A liner is needed between a flat steel tang and the oval bore of an aluminium handle tube. It passes the hand's force from one to the other without rattle. Datum: the tube's mouth.

- Tube bore: 24.4 × 16.4 mm oval. Thickened walls in the middle of both broad sides leave 12.2 mm between them. Outside, the tube measures 28 × 20 mm.
- Tang: 17 × 3.5 mm, centred, reaching 114 mm in, driven in after the liner.
- A 5 mm pin crosses tube and tang through their broad faces at 103.5 mm.
- A cap over the mouth leaves 1.5 mm in front of the tube's end.
- Hand load at 162 mm: 200 N along the oval's wide axis, or 100 N across it.
- Sheet, extrusion and moulding tolerances must be taken up without sorting.
- Damp conditions.
- 100,000 a year; a two-part mould without slides.

Tough, slightly yielding nylon (PA6) lets small ribs crush and so replaces tight tolerances. The body clears tube and tang by 0.15 mm a side. Pointed ridges stand 0.2 mm into each of them and flatten as the parts are driven together.

The ridges against the bore sit round 9 and 99 mm, as far apart as the length allows. The far set then carries 200 × (162 − 9) / 90 = 340 N. The two ridges at the tang's edge are 5.5 mm wide at the foot and 0.45 mm high; flattened by 0.2 mm, each bears on 2.4 × 3.5 mm. That makes about 20 MPa, roughly half of what damp PA6 yields at.

Two rails guide the tang's edges. Ribs 3 mm thick tie them together, above and below the tang in turn, every 9 mm. Through the open bays each mould half reaches under the other side's ribs, so the long slot needs no slide. The pin passes between two ribs.

A 1.5 mm rim stops the sleeve on the tube's end, and the far end tapers for entry.

The part in CadQuery (millimetres):

```python
"""Sleeve. Two rails for the tang's edges, tied by ribs that lie above and below the tang in turn."""

from math import atan2, cos, degrees, radians, sin, tan
import cadquery as cq

SHEET = 3.5
TANG_W = 17
TUBE_W, TUBE_H = 28, 20
TUBE_WALL = 1.8
PIN_WALL = 3.2
FLUTE_DEPTH = 0.7
BORE_W, BORE_H = TUBE_W - 2 * TUBE_WALL, TUBE_H - 2 * TUBE_WALL
PLAY, CRUSH = 0.15, 0.2  # a side: the sleeve clears tube and tang, and its crush ribs take up the tolerances
RIDGE_H, CREST_W, CRUSH_AT = 0.45, 2.8, 35  # the sleeve's crush ribs, and the angle of the outer ones round it
CREST_L, SIDE_W = 8, 5.5  # length of those on the tang's faces, width of those on its edges
LEAD_L, LEAD = 3, 1  # lead-ins: length and depth
DRAFT = 1
RIM_T, SLEEVE_RIB, SLEEVE_PITCH, SLEEVE_BAYS = 1.5, 3, 18, 6
RIM_W, RIM_H = 26, 18
SLEEVE_L = SLEEVE_BAYS * SLEEVE_PITCH + SLEEVE_RIB / 2
SLEEVE_H = TUBE_H - 2 * (FLUTE_DEPTH + PIN_WALL + PLAY)
SLOT_W, SLOT_H = TANG_W + 2 * PLAY, SHEET + 2 * PLAY
ORIGIN, Y_AXIS, Z_AXIS = (0, 0, 0), (0, 1, 0), (0, 0, 1)


def oval_plug(w, h, z0, z1):
    """An oval bar whose end faces are drafted from its middle plane."""
    lean = h * tan(radians(DRAFT))
    profile = (
        cq.Workplane("YZ")
        .polyline([(0, z0), (h, z0 + lean), (h, z1 - lean), (0, z1), (-h, z1 - lean), (-h, z0 + lean)])
        .close()
        .extrude(w, both=True)
    )
    return cq.Workplane("XY", origin=(0, 0, z0)).ellipse(w / 2, h / 2).extrude(z1 - z0).intersect(profile)


def ridge(width, length, ramp=0):
    """A pointed crush rib along z, with its crest on the origin, pointing to -y; flanks and ramped ends are lead-ins."""
    return (
        cq.Workplane("XY")
        .wedge(width, RIDGE_H, length, width / 2, ramp, width / 2, length - ramp, centered=(True, False, True))
        .rotate(ORIGIN, Z_AXIS, 180)
        .translate((0, RIDGE_H, 0))
    )


a, b = BORE_W / 2 - PLAY, BORE_H / 2 - PLAY
ends = (SLEEVE_PITCH / 2, (SLEEVE_BAYS - 0.5) * SLEEVE_PITCH)
sleeve = (
    cq.Workplane("XY", origin=(0, 0, -RIM_T / 2))
    .ellipse(a, b)
    .workplane(offset=SLEEVE_L - LEAD_L + RIM_T / 2)
    .ellipse(a, b)
    .workplane(offset=LEAD_L)
    .ellipse(a - LEAD, b - LEAD)
    .loft(ruled=True)
    .intersect(cq.Workplane("XY").box(TUBE_W, SLEEVE_H, 3 * SLEEVE_L))
    .union(oval_plug(RIM_W, RIM_H, -RIM_T, 0))
)

# four crush ribs at each end wedge it in the tube
outer_ridge = ridge(CREST_W, SLEEVE_PITCH - LEAD_L, LEAD_L).translate((0, -PLAY - CRUSH, 0))
for turn in map(radians, (CRUSH_AT, 180 - CRUSH_AT, 180 + CRUSH_AT, -CRUSH_AT)):
    out = degrees(atan2(a * sin(turn), b * cos(turn)))
    turned = outer_ridge.rotate(ORIGIN, Z_AXIS, out + 90)
    for z in ends:
        sleeve = sleeve.union(turned.translate((a * cos(turn), b * sin(turn), z)))

sleeve = sleeve.cut(cq.Workplane("XY").box(SLOT_W, SLOT_H, 3 * SLEEVE_L))

flare = TUBE_H * tan(radians(DRAFT))
window = (
    cq.Workplane("ZX")
    .rect(SLEEVE_PITCH - SLEEVE_RIB, SLOT_W)
    .workplane(offset=TUBE_H / 2)
    .rect(SLEEVE_PITCH - SLEEVE_RIB + flare, SLOT_W + flare)
    .loft(ruled=True)
)
for side, bays in ((0, [k + 0.5 for k in range(SLEEVE_BAYS)]), (180, range(SLEEVE_BAYS + 1))):
    for k in bays:
        sleeve = sleeve.cut(window.rotate(ORIGIN, Z_AXIS, side).translate((0, 0, k * SLEEVE_PITCH)))

# ridges on each cross rib, and on the rails at both ends, wedge the tang
face_ridge = ridge(CREST_W, CREST_L).rotate(ORIGIN, Y_AXIS, 90).translate((0, SHEET / 2 - CRUSH, 0))
for k in range(2 * SLEEVE_BAYS + 1):
    sleeve = sleeve.union(face_ridge.rotate(ORIGIN, Z_AXIS, 180 * (k % 2)).translate((0, 0, k * SLEEVE_PITCH / 2)))

edge_ridge = ridge(SIDE_W, SHEET).rotate(ORIGIN, Y_AXIS, 90).translate((0, TANG_W / 2 - CRUSH, 0))
for side in (90, -90):
    for z in ends:
        for way in (1, -1):
            sleeve = sleeve.union(edge_ridge.rotate(ORIGIN, Z_AXIS, side).translate((0, 0, z + way * SLEEVE_PITCH / 4)))

result = sleeve
```
